The front half of a toy robot's left shoulder cap. The cap swings on the torso and carries the arm, which lifts sideways from 0 to 90°.

Datum: lift axis (fore and aft) where it meets the swing axis, on the seam.

- Torso: a 10.24 mm bearing ends 14.65 mm inward. Behind it is room for a flange 14 mm across, up to 17 mm inward.
- Next inward, a click wheel 6.6 mm long with a square socket, 9.1 mm across corners, must turn with the cap. Its hub runs in the torso's second bearing, 21.4 to 23 mm inward.
- The arm's drum is 10 mm wide fore and aft, with a 7 mm bore. Its neck spans 4.5 mm inward to 7 mm outward when the arm hangs. A ring, 7 mm bore and 1.5 mm cord, is squeezed to 1.15 mm before it.
- The rear half brings one 2.3 × 8 screw on the lift axis, and a 4.36 mm socket from 5 mm behind the seam.
- A red panel has 2 mm pegs 7 mm up, 4.3 mm inward and 2.3 mm outward.
- A 90 N pull down the arm, and 0.34 N·m at each end of the lift, shared with the rear half. 100,000 a year.

Everything hangs on the stub, so I size that first. The pull acts about 13.5 mm outside the torso's bearing, and the two halves of a 10 mm stub with a 3.2 mm bore give 97 mm³. That makes 90 × 13.5 / 97 = 12.5 MPa, fair for ABS. The seam lies in the plane of the bending, so each half carries its share without help from glue.

Behind the bearing the stub has half of a 13.4 mm flange, which keeps the cap in the torso, and then half of a square, 9.2 mm across corners, for a light push fit in the click wheel. The square is the weakest section. The torso's second bearing, 8.7 mm further in than the first, pushes back on the wheel with 90 × 13.5 / 8.7 = 140 N, 5.8 mm from the square's root. The two halves of the square give 31 mm³ there, so it bears 140 × 5.8 / 31 = 26 MPa. ABS yields at about 40 MPa, so it should hold, but the corner at the flange is sharp, and the pull test must cover it too.

The lift pin, 6.8 mm across, is moulded here in one piece and crosses the whole drum, so the screw grips deep in it. 

The shell is 1.6 mm thick, and thicker at the stub's root, which still needs a pull test. A slot lets the drum's neck through, and its ends stop the arm; 0.34 N·m there is to be tested.

The model, in build123d:

```python
"""Left cap front."""

import math
from bisect import bisect
from collections import namedtuple
from functools import cache
from itertools import accumulate
from build123d import *

Skin = namedtuple("Skin", "axes rows edge crest", defaults=[(0, 0), None])
FRONT = OUTER = RIGHT = 1
REAR = INNER = LEFT = -1


def rect(a0, a1, b0, b1, *radius):
    return [(a0, b0, *radius), (a1, b0, *radius), (a1, b1, *radius), (a0, b1, *radius)]


DRAFT, RIB_DRAFT, CORE_TAPER = 1.5, 0.7, 0.01  # skins; bosses, ribs and recesses; pins, on the radius
WALL, ARM_WALL = 2, 1.6
FAR = 34  # beyond every skin
PEG_D = 2
PILOT_D = 1.8
SPIGOT_D = 4.2
SPIGOT = 1
PILOT_MAX = 20
PLAY = 0.2
ARM_GAP = 1.15
CAP = Skin("xzy", ((-12, -13.5, 12.8, -13, 13, 2.5), (-5, -14.8, 14.3, -14.3, 15, 2.5), (3, -14.5, 14.5, -14.3, 15.5, 2.5), (9, -12.5, 13.7, -12.5, 14.3, 2.4),
                   (13, -9, 11, -9.5, 11.5, 2.3), (15, -4, 6, -5.5, 7, 2)), (1.5, 0))
SHOULDER_PANEL, SHOULDER_PEGS = [(-6.5, -5.3, 5), (6, -5.3, 4), (6.6, 18), (-8.3, 18)], [(-4.3, 7), (2.3, 7)]
SHOULDER_FRAME = (1.5, 0.9)  # the raised border round the panel: wide and high
SWING_D, SWING_FLANGE_D, SWING_SQUARE, SWING_BORE = 10, 13.4, 9.2, 3.2  # the cap's stub
SWING_FLANGE, SWING_END = (14.9, 16.4), 22.6
SWING_ROOT, DRUM_SWEEP = 9.3, 10.6  # the wall is thicker under the stub, but for the radius that the arm sweeps
DRUM_Y, DRUM_NECK, LIFT_PIN_D = 5, (-4.5, 7), 7


def contour(skin, inset):
    """The skin's rows, closely set on curves that never overshoot them, and moved inward by inset."""
    rows = skin.rows
    steps = [math.hypot(b[0] - a[0], max(abs(q - p) for p, q in zip(a[1:5], b[1:5]))) for a, b in zip(rows, rows[1:])]
    rates = [[(q - p) / h for p, q in zip(a, b)] for a, b, h in zip(rows, rows[1:], steps)]
    inner = [[2 * p * q / (p + q) if p * q > 0 else 0 for p, q in zip(a, b)] for a, b in zip(rates, rates[1:])]
    slopes = [rates[0], *inner, rates[-1]]
    fine = []
    for k, h in enumerate(steps):
        count = math.ceil(h * 8)
        for t in (i / count for i in range(count + (k == len(steps) - 1))):
            weights = (1 + 2 * t) * (1 - t) ** 2, t * (1 - t) ** 2 * h, t * t * (3 - 2 * t), t * t * (t - 1) * h
            fine.append([sum(w * v for w, v in zip(weights, values)) for values in zip(rows[k], slopes[k], rows[k + 1], slopes[k + 1])])
    first, last, inward = rows[0][0], rows[-1][0], (0, 1, -1, 1, -1, 0)
    for row in fine:
        for radius, left in zip(skin.edge, (row[0] - first, last - row[0])):
            if left < 0.94 * radius:
                drop = radius - math.sqrt(radius**2 - (0.94 * radius - left) ** 2)
                row[:] = [v + way * drop for v, way in zip(row, inward)]
    if not inset:
        return fine
    places, moved, count = [row[0] for row in fine], [], math.ceil((last - first) * 6)
    margin = inset if inset > 0 else 0.9 * inset
    for u in (first + margin + (last - first - 2 * margin) * i / count for i in range(count + 1)):
        near = fine[bisect(places, u - abs(inset)):bisect(places, u + abs(inset))] or [fine[min(bisect(places, u), len(fine) - 1)]]
        reach = [math.copysign(math.sqrt(max(inset**2 - (row[0] - u) ** 2, 0)), inset) for row in near]
        pick = max if inset > 0 else min
        row = [u, *(inward[i] * pick(inward[i] * r[i] + d for r, d in zip(near, reach)) for i in range(1, 5)), near[len(near) // 2][5]]
        if min(row[2] - row[1], -2 * row[3], 2 * row[4]) > 1.5:
            moved.append(row)
    return moved


@cache
def body(skin, side, inset=0.0, past=0.0):
    """The half of a skin on one side of its seam (side is 1 or -1), moved inward by inset and reaching past the seam. It leans in by the draft."""
    fine = contour(skin, inset)
    run = [0, *accumulate(math.hypot(b[0] - a[0], 1.2 * max(abs(q - p) for p, q in zip(a[1:5], b[1:5]))) for a, b in zip(fine, fine[1:]))]
    count, slope = min(max(round(run[-1] / 2.6), 14), 32), math.tan(math.radians(DRAFT))
    point = lambda *uvw: Vector(*(uvw[skin.axes.index(axis)] for axis in "xyz"))
    arcs = []
    for k in range(count + 1):
        i = min(bisect(run, run[-1] * k / count), len(run) - 1)
        t = (run[-1] * k / count - run[i - 1]) / (run[i] - run[i - 1])
        u, v0, v1, w0, w1, full = (p + (q - p) * t for p, q in zip(fine[i - 1], fine[i]))
        high = (w1 if side > 0 else -w0) + past
        crest, before = (min(max(skin.crest[0], v0 + 0.2 * (v1 - v0)), (v0 + v1) / 2), skin.crest[1]) if skin.crest else ((v0 + v1) / 2, full)
        tilt = slope * (max(1 - 4 * k / count, 0) - max(4 * k / count - 3, 0))
        lean, arc = min(slope * high, 0.1 * (v1 - v0)), []
        for j in range(201):
            half, power = (v1 - crest, 2 / full) if j < 100 else (v0 - crest, 2 / before)
            rise, out = math.sin(min(j, 200 - j) * math.pi / 200) ** power, math.sin(abs(j - 100) * math.pi / 200) ** power
            arc.append(point(u + tilt * high * rise, crest + (half - math.copysign(lean, half) * rise) * out, side * (high * rise - past)))
        along = [0, *accumulate((b - a).length for a, b in zip(arc, arc[1:]))]
        spots = [(bisect(along, s := along[-1] * j / 12) - 1, s) for j in range(1, 12)]
        points = [arc[0], *(arc[j] + (arc[j + 1] - arc[j]) * ((s - along[j]) / (along[j + 1] - along[j])) for j, s in spots), arc[-1]]
        ways = [point(way * tilt * high, -lean, way * side * high).normalized() * (along[-1] / 12) for way in (1, -1)]
        arcs.append(Wire([Edge.make_spline(points, ways, parameters=list(range(13)), scale=False)]))
    cover = Shell.make_loft(arcs).face()
    edges = sorted(cover.edges(), key=lambda e: abs((e @ 0.5).dot(point(0, 0, 1)) + side * past))
    chords = [Edge.make_line(e @ 0, e @ 1) for e in edges[2:]]
    flats = [Face(Wire(edges[:2] + chords)), *(Face(Wire([e, chord])) for e, chord in zip(edges[2:], chords))]
    return Solid(Shell([cover, *flats]))


def across(axis, level):
    """The sketch plane square to an axis: its places are (y, z), (x, z) or (x, y)."""
    return {"x": Plane.YZ, "y": Plane.XZ, "z": Plane.XY}[axis].offset(-level if axis == "y" else level)


def way(axis, sign=1):
    return Vector(*(math.copysign(1, sign) * (name == axis) for name in "xyz"))


def post(axis, at, diameter, start, end, draft=RIB_DRAFT):
    """A round boss or hole along an axis, of that diameter at start; it widens toward end by the draft."""
    base, length = Plane(across(axis, start).from_local_coords(at), z_dir=way(axis, end - start)), abs(end - start)
    if not draft:
        return Solid.make_cylinder(diameter / 2, length, base)
    return Solid.make_cone(diameter / 2, diameter / 2 + length * math.tan(math.radians(draft)), length, base)


def outline(corners, grow=0.0):
    """A closed wire through corners (a, b) or (a, b, radius), moved outward by grow."""
    points = [Vector(*c[:2]) for c in corners]
    turn = math.copysign(1, sum(a.cross(b).Z for a, b in zip(points, points[1:] + points[:1])))
    runs = []
    for k, corner in enumerate(corners):
        before, after = (points[k] - points[k - 1]).normalized(), (points[(k + 1) % len(points)] - points[k]).normalized()
        bend = math.atan2(before.cross(after).Z, before.dot(after))
        tip = points[k] + (before + after).cross(Vector(0, 0, turn)) * (grow / (1 + math.cos(bend)))
        if len(corner) == 2:
            runs.append([tip])
        else:
            radius = max(corner[2] + grow * turn * math.copysign(1, bend), 0.2)
            leg, dip = radius * math.tan(abs(bend) / 2), radius / math.cos(bend / 2) - radius
            runs.append([tip - before * leg, tip + (after - before).normalized() * dip, tip + after * leg])
    edges = []
    for run, following in zip(runs, runs[1:] + runs[:1]):
        if len(run) == 3:
            edges.append(Edge.make_three_point_arc(*run))
        edges.append(Edge.make_line(run[-1], following[0]))
    return Wire(edges)


def prism(axis, corners, start, end, draft=RIB_DRAFT, grow=0.0):
    """A rib, pad or pocket along an axis, with that outline at start; it widens toward end by the draft."""
    if not draft:
        return Solid.extrude(across(axis, start) * Face(outline(corners, grow)), way(axis) * (end - start))
    wider = grow + abs(end - start) * math.tan(math.radians(draft))
    return Solid.make_loft([across(axis, start) * outline(corners, grow), across(axis, end) * outline(corners, wider)], ruled=True)


def turned(axis, profile, at=(0, 0), side=None):
    """A body of revolution along an axis through corners (radius, level); with side, only its half that lies that way."""
    centre = across(axis, 0).from_local_coords(at)
    out = side.cross(way(axis)) if side else across(axis, 0).x_dir
    face = Face(Wire.make_polygon([centre + out * radius + way(axis) * level for radius, level in profile]))
    return Solid.revolve(face, 180 if side else 360, Axis(centre, way(axis)))


def sided(profile, side):
    return [(radius, side * level) for radius, level in profile]


def depth(skin, side, at, inset=0.0):
    """How far from the seam a skin lies over a place."""
    axis = skin.axes[2]
    hits = body(skin, side, inset).find_intersection_points(Axis(across(axis, 0).from_local_coords(at), way(axis)))
    return max(point.dot(way(axis, side)) for point, normal in hits)


def room(skin, side, wall=WALL):
    return body(skin, side, wall, 0.3)


def column(axis, at, side, diameter, face=-0.5):
    """A boss that stands in a half shell, from face to the wall."""
    return post(axis, at, diameter, side * face, side * FAR)


def rib(axis, corners, side, face=-0.5, grow=0.0):
    return prism(axis, corners, side * face, side * FAR, grow=grow)


def cutter(axis, corners, side, grow=0.0, reach=FAR):
    """An outline that narrows away from the seam."""
    return prism(axis, corners, -side * 0.6, side * reach, -RIB_DRAFT, grow)


def spigot(axis, at, side, face=0.0):
    r = SPIGOT_D / 2
    return turned(axis, sided([(0, face + 0.5), (r, face + 0.5), (r, face - SPIGOT + 0.3), (r - 0.2, face - SPIGOT), (0, face - SPIGOT)], side), at)


def pilot(axis, at, side, floor, tip=-SPIGOT):
    """The hole that a screw cuts into, with its lead-in, cored down toward the wall."""
    r, deep = PILOT_D / 2 + 0.03, min(floor - tip, PILOT_MAX)
    return turned(axis, sided([(0, tip - 0.2), (r + 0.3, tip - 0.2), (r, tip + 0.3), (r - deep * CORE_TAPER, tip + deep), (0, tip + deep)], side), at)


def peg_holes(skin, side, places):
    return [post(skin.axes[2], at, PEG_D + 0.1, side * (depth(skin, side, at) - 4), side * FAR, 0) for at in places]


def layer(skin, side, corners, top, under, grow=0.0):
    """What lies within an outline between two insets of a skin."""
    with BuildPart() as part:
        add(body(skin, side, top))
        add(cutter(skin.axes[2], corners, side, grow), mode=Mode.INTERSECT)
        add(body(skin, side, under), mode=Mode.SUBTRACT)
    return part.part


LIFT_FACE = DRUM_Y + 0.02
LIFT_CHEEK = {REAR: LIFT_FACE, FRONT: DRUM_Y + ARM_GAP}


def pivot(axis, at, diameter, reach):
    """A pin from cheek to cheek, or its eye: of that diameter in the middle, drafted, with a lead-in."""
    r, flare = diameter / 2, reach * math.tan(math.radians(RIB_DRAFT))
    return turned(axis, [(0, reach + 1.6), (r + flare + 0.02, reach + 1.6), (r - flare, 0.3 - reach), (r - flare - 0.3, -reach), (0, -reach)], at)


def cap_slot(side, grow=0.0):
    """The drum's neck runs in it, and stops at its ends."""
    low, high = DRUM_NECK[0] - 0.03, DRUM_NECK[1] + 0.03
    return cutter("y", [(low, -9), (low, -20), (20, -20), (20, high), (8, high), (8, -9)], side, grow, DRUM_Y + 0.3 + grow)


def cap_half(side):
    r, flange, corner = SWING_D / 2, SWING_FLANGE_D / 2, SWING_SQUARE / 2
    first, last = SWING_FLANGE
    with BuildPart() as root:
        add(rib("y", rect(-14, -SWING_ROOT, -16, 16), side))
        add(post("y", (0, 0), 2 * DRUM_SWEEP, -side, side * (DRUM_Y + 0.4), -RIB_DRAFT), mode=Mode.SUBTRACT)
    with BuildPart() as hollow:
        add(room(CAP, side, ARM_WALL))
        add(root.part, mode=Mode.SUBTRACT)
        add(column("y", (0, 0), side, 9.6, LIFT_CHEEK[side]), mode=Mode.SUBTRACT)
    with BuildPart() as square:  # keys the detent wheel
        add(prism("x", [(0, -corner), (side * corner, 0), (0, corner)], -last + 0.5, -SWING_END - 1, 0))
        add(prism("y", rect(-SWING_END, -10, -8, 8), -side * 0.1, side * 6, -3), mode=Mode.INTERSECT)
    with BuildPart() as border:
        add(layer(CAP, side, SHOULDER_PANEL, -SHOULDER_FRAME[1], ARM_WALL / 2, SHOULDER_FRAME[0]))
        add(prism("y", SHOULDER_PANEL, -side * 0.6, side * FAR, 0.6, 0.03), mode=Mode.SUBTRACT)
    with BuildPart() as part:
        add(body(CAP, side))
        add(border.part)
        add(turned("x", [(0, -11), (r, -11), (r, -first), (flange, -first - 0.1), (flange, -last + 0.2), (0, -last - 0.1)], side=way("y", side)))
        add(square.part)
        add(hollow.part, mode=Mode.SUBTRACT)
        add([post("x", (0, 0), SWING_BORE, -SWING_END - 1, -9, 0), cap_slot(side), *peg_holes(CAP, side, SHOULDER_PEGS)], mode=Mode.SUBTRACT)
    return part.part


@cache
def make_right_cap_front():
    with BuildPart() as part:
        add(cap_half(FRONT))
        add(pivot("y", (0, 0), LIFT_PIN_D - PLAY, LIFT_FACE))
        add(spigot("y", (0, 0), FRONT, -LIFT_FACE))
        add(pilot("y", (0, 0), FRONT, depth(CAP, FRONT, (0, 0)) - 1.6, -LIFT_FACE - SPIGOT), mode=Mode.SUBTRACT)
    return part.part


piece = make_right_cap_front()

with BuildPart() as part:
    add(piece)
    mirror(about=Plane.YZ, mode=Mode.REPLACE)

result = part.part
```
